Please close one face of a gear bay on a combat robot, so that chips and broken parts stay out of the gears. Blows will land on it, and a dent must not reach the teeth: keep 10 mm or more off them.

The bay lies between two 12.7 mm plates, 53.7 mm over their outer sides. Their edges, with those of the floor and top plates flush at the ends, form the face to be closed, from 102 mm below the wheel axle to 114 mm above it. The pinion's centre is 17 mm below the axle, and its teeth come within 1.4 mm of the face. There both plates have ears 11 mm high, 28 mm wide across the top corners, with 45-degree flanks.

M4 threads in the inner plate's edge are at -93, -70, 77 and 101 mm from the axle; in the outer plate's at -93, -70, 26 and 77. Both rows run along the plates' mid-thickness. Stay within the outer sides, since a wedge swings close by. Four a year.

A flat sheet would lie 1.4 mm from the pinion, and the first dent would jam it. So the guard is bent into a hood whose underside stands 11.3 mm above the plates' edges, 12.7 mm from the teeth.

The hood follows the ears with 0.3 mm to spare at the crown. A blow closes that gap and then goes into the plates, so the sheet can stay thin: 1.9 mm of 6061, laser-cut and bent.

Four 45-degree bends form it. Their inside radius is 6 mm, about three times the thickness, because 6061-T6 cracks when bent much tighter. The crown is 31 mm wide across its inside corners, before their radius, so the flanks clear the ears as well.

Eight 4.5 mm holes take button-head M4 screws, four along each plate. The width is 53.7 mm, flush with the plates' outer sides, and the end corners are rounded to 1.5 mm.

CAD program (FreeCAD, mm):

```python
"""Pinion guard.

x runs up from the wheel axle and z outward from the plates' edges. y = 0 is the robot's middle, so the guard lies from y = -119 to -172.7.
"""

import FreeCAD as App
import Part
from FreeCAD import Vector
from math import cos, radians, sin, tan

PLATE = 12.7  # half inch aluminium
CLEAR = {4: 4.5, 5: 5.5, 6: 6.6, 8: 8.4, 10: 10.5}
FRAME_TOP, FRAME_BOTTOM, FRAME_HALF = 119, -102, 60
FRAME_CHAMFER = 5
INNER_Z, SIDE_Z = 119, 160  # inner faces of the inner and the outer plate, from the robot's middle
OUTER_Z = SIDE_Z + PLATE
INNER_MID = INNER_Z + PLATE / 2
SIDE_MID = SIDE_Z + PLATE / 2
GUARD_T = 1.9
GUARD_INNER_XS, GUARD_OUTER_XS, HOOD_OUTER_XS = (-93, -70, 77, 101), (-93, -70, -33, 26, 77, 101), (-93, -70, 26, 77)
EAR_TOP = 71
EAR_HALF = 14
HOOD_H, HOOD_HALF, HOOD_BEND = EAR_TOP + 0.3 - FRAME_HALF, EAR_HALF + 1.5, 6  # the pinion's guard is bent over these ears
MODULE = 1.25
PINION_TEETH = 20
GEAR_TEETH = 56
CENTRES = MODULE * (PINION_TEETH + GEAR_TEETH) / 2
MOTOR_ANGLE = 111  # round the axle, from straight up to the pinion's centre
MOTOR_X = CENTRES * cos(radians(MOTOR_ANGLE))


def rounded(points, radii):
    """The edges of an open polyline, with an arc of the given radius at each inner corner."""
    edges = []
    start = points[0]
    for before, corner, after, r in zip(points, points[1:], points[2:], radii):
        u = (before - corner).normalize()
        v = (after - corner).normalize()
        half = u.getAngle(v) / 2
        a = corner + u * (r / tan(half))
        b = corner + v * (r / tan(half))
        middle = corner + (u + v).normalize() * (r / sin(half) - r)
        edges += [Part.LineSegment(start, a).toShape(), Part.Arc(a, middle, b).toShape()]
        start = b
    edges.append(Part.LineSegment(start, points[-1]).toShape())
    return edges


INNER_SCREWS = [(x, s * INNER_MID) for s in (1, -1) for x in GUARD_INNER_XS]
OUTER_SCREWS = [(x, SIDE_MID) for x in GUARD_OUTER_XS] + [(x, -SIDE_MID) for x in HOOD_OUTER_XS]
GUARD_END = FRAME_TOP - FRAME_CHAMFER
HOOD_SCREWS = [(x, z) for x, z in INNER_SCREWS + OUTER_SCREWS if z < 0]
HOOD_CORNERS = [(MOTOR_X - HOOD_HALF - HOOD_H, 0), (MOTOR_X - HOOD_HALF, HOOD_H), (MOTOR_X + HOOD_HALF, HOOD_H), (MOTOR_X + HOOD_HALF + HOOD_H, 0)]
MITRE = GUARD_T * tan(radians(45 / 2))  # the upper side's corners lie this much further from the hood's middle

# Its hood stands 12.7 off the pinion's tips, and an ear of each plate backs it
underside = [Vector(x, -INNER_Z, z) for x, z in [(FRAME_BOTTOM, 0), *HOOD_CORNERS, (GUARD_END, 0)]]
upper_corners = [(x + (MITRE if x > MOTOR_X else -MITRE), z + GUARD_T) for x, z in HOOD_CORNERS]
upperside = [Vector(x, -INNER_Z, z) for x, z in [(GUARD_END, GUARD_T), *reversed(upper_corners), (FRAME_BOTTOM, GUARD_T)]]

inside, outside = HOOD_BEND, HOOD_BEND + GUARD_T
edges = rounded(underside, (outside, inside, inside, outside))
edges.append(Part.LineSegment(underside[-1], upperside[0]).toShape())
edges += rounded(upperside, (inside, outside, outside, inside))
edges.append(Part.LineSegment(upperside[-1], underside[0]).toShape())
guard = Part.Face(Part.Wire(edges)).extrude(Vector(0, INNER_Z - OUTER_Z, 0))

# The upright edges at both ends
corners = [
    e for e in guard.Edges
    if abs(e.CenterOfMass.z - GUARD_T / 2) < 0.01
    and min(abs(e.CenterOfMass.x - FRAME_BOTTOM), abs(e.CenterOfMass.x - GUARD_END)) < 0.01
]
guard = guard.makeFillet(1.5, corners)

holes = [Part.makeCylinder(CLEAR[4] / 2, GUARD_T + 2, Vector(x, y, -1)) for x, y in HOOD_SCREWS]
guard = guard.cut(holes)

result = guard
Part.show(result)
```
